Each end stop of a camera slider is clamped to the rail by a knob on an M5 stud. We need the piece that goes between knob and stop plate, 2,000 a year.

Measure from the plate's outer face along the stud. The stud ends at 12.5 mm. The knob is 8 mm thick and 27 mm across, and should keep its full thread. The carriage's overhang reaches 1 mm beyond the plate's face and comes beside the knob at the end of its travel, so keep the knob at least 2 mm out.

The plate's upper edge is only 6 mm above the stud's axis. Screw heads on the plate start 18 mm to one side.

The clamp has to resist a 90 N push from the carriage, which takes about 500 N in the stud.

The stud and knob allow at most 4.5 mm of length, and the carriage asks for at least 2. I take 4 mm, which leaves the knob's full 8 mm on the thread and 3 mm between knob and overhang.

The two faces want different diameters. Against the plate, a 12 mm neck just reaches the plate's upper edge; anything larger would hang over it. Against the knob, an 18 mm collar, 2.5 mm thick, gives a broader seat and stays clear of the screw heads.

The 5.5 mm bore slides freely over the stud. The neck's face has π/4 x (12² - 5.5²) = 89 mm², so 500 N presses with under 6 MPa, light work for 6061 aluminium.

Such a stepped ring is turned neck first and parted from bar.

The model, in build123d:

```python
"""Knob spacer."""

from build123d import *

CLEAR = {3: 3.4, 4: 4.5, 5: 5.5, 6: 6.6}
KNOB_SPACER = (12, 18, 4, 2.5)


def knob_spacer_outline():
    neck, collar, length, collar_l = KNOB_SPACER
    return [(CLEAR[5] / 2, 0), (neck / 2, 0), (neck / 2, length - collar_l), (collar / 2, length - collar_l), (collar / 2, length), (CLEAR[5] / 2, length)]


points = knob_spacer_outline()

with BuildPart() as part:
    with BuildSketch(Plane.XZ):
        Polygon(*points, align=None)
    revolve(axis=Axis.Z)

result = part.part
```
